This piece closes the back of a C13 mains outlet and keeps three contacts in place when a plug is pushed in.

- Datum: the outlet's centre, seen from the front; y runs backwards, in mm.
- Shell: its skirt is 29.2 × 21.6 inside, lower corners bevelled 6.4, upper ones R4.5, and ends at y 27.1. An inner tower ends at y 25.5.
- Windows 8.4 wide pierce the skirt's top and bottom from y 17.6 to 20.3.
- Contacts: their channels, 5.6 wide, end at y 23.7 in pockets of the tower.
- Each contact sends a tab 4.8 high and 0.8 thick out to the rear, centred at (−9.4, 1.2), (9.4, 2.8) and (−2.4, −2.8).
- Load: 100 N rearwards through the contacts.
- Live parts at up to 240 V; the material must not feed a fire.
- 64,000 a year, fitted by hand without tools.

The cap has to turn a 100 N push into a pull on the shell. Two hooks, 8 mm wide and 1.2 mm thick, do this through the skirt's windows, at 50 / (8 x 1.2) = 5 MPa each, before bending. The skirt bears on their catches about 1.02 mm outside the hooks' middle, so bending adds 50 x 1.02 x 6 / (8 x 1.2²) = 27 MPa. The 32 MPa in all stays below what moist polyamide 6 yields at, some 45 MPa. The windows, 8.4 mm wide, leave no room for wider hooks, so the strength comes from their thickness: at 0.9 mm they would reach 7 + 40 = 47 MPa and have no margin. Their catches overlap the skirt by about 0.55 mm. Snapping in bends each hook over 5.5 mm, a strain of 1.5 x 1.2 x 0.55 / 5.5² = 3.3 %, once, which polyamide bears.

The 1.6 mm plate rests on the tower's end. The contacts stop 1.8 mm short of it, so L-shaped seats reach into the pockets and hold the channels down. They also lengthen the surface path between neighbouring contacts.

The tabs pass through slots of 1.0 x 5.0 mm, which steady them with 0.1 mm on each side. Flame-retardant polyamide 6 is moulded with the catches formed from behind, so the tool needs no slides.

The part in CadQuery (millimetres):

```python
"""Outlet cap. Shuts the contacts in from behind, steadies their tabs and takes the plug's push."""

import cadquery as cq

FLANGE_T = 2
SHELL_W, SHELL_H, SHELL_BEVEL, SHELL_R = 32.2, 24.6, 7.3, 6
BOSS_L = 18
PIN_X = 7
PIN_Z = 2
WALL = 1.6
POLES = [(-PIN_X, PIN_Z, 1), (PIN_X, PIN_Z, -1), (0, -PIN_Z, 1)]  # switched, unswitched, earth: x, z, the contact's web over or under the pin
FLOOR_BACK, CAP_Y, SEAT_H = BOSS_L - FLANGE_T + WALL, 25.5, 1.8
SKIRT = 1.5
HOOK_W, HOOK_T, HOOK_Y, HOOK_BARB, CAP_PLAY = 8, 1.2, 20.2, 0.7, 0.2  # thick, as the catches' offset bends the hooks
STRIP = 0.8
STRIP_R = 1.6
CHANNEL_W = 5.6
LEAF_H = 4.8
TAB_W = 4.8
TAB_X, TAB_DROP = (CHANNEL_W - STRIP) / 2, 0.8  # it runs on from one leaf
TABS = [(x - side * TAB_X, z - side * TAB_DROP) for x, z, side in POLES]


def at_y(y):
    """A workplane parallel to the face, with x and z as its axes; it looks toward the viewer."""
    return cq.Workplane("XZ", origin=(0, y, 0))


def keyed(y, w, h, bevel, radius, depth):
    """A plate with the outline of a C13 coupler: round shoulders, and bevels on the earth's side."""
    return (
        at_y(y)
        .rect(w, h)
        .extrude(depth)
        .edges("|Y").edges("<Z").chamfer(bevel)
        .edges("|Y").edges(">Z").fillet(radius)
    )


# The plate fits inside the outlet's skirt
inset = SKIRT + CAP_PLAY
cap = keyed(CAP_Y, SHELL_W - 2 * inset, SHELL_H - 2 * inset, SHELL_BEVEL - 0.6 * inset, SHELL_R - inset, -WALL)
cap = cap.cut(at_y(CAP_Y).pushPoints(TABS).rect(STRIP + CAP_PLAY, TAB_W + CAP_PLAY).extrude(-WALL))

# seats hold the channels down in their pockets, for creepage
edge, top = CHANNEL_W / 2, LEAF_H / 2 + STRIP_R + STRIP
seat = [
    (edge - 1.2, -LEAF_H / 2),
    (edge, -LEAF_H / 2),
    (edge, top),
    (-edge, top),
    (-edge, top - WALL),
    (edge - 1.2, top - WALL),
]
for x, z, side in POLES:
    outline = [(x + side * u, z + side * v) for u, v in seat]
    cap = cap.union(at_y(CAP_Y).polyline(outline).close().extrude(SEAT_H))

z, tip = SHELL_H / 2 - SKIRT - CAP_PLAY, FLOOR_BACK + CAP_PLAY
hook = (
    cq.Workplane("YZ")
    .polyline([
        (CAP_Y, z),
        (HOOK_Y, z + 0.05),
        (HOOK_Y, z + HOOK_BARB),
        (HOOK_Y - 0.4, z + HOOK_BARB),
        (tip, z - 0.1),
        (tip, z - HOOK_T + 0.1),
        (CAP_Y, z - HOOK_T),
    ])
    .close()
    .extrude(HOOK_W / 2, both=True)
)
cap = cap.union(hook).union(hook.mirror("XY"))

result = cap
```
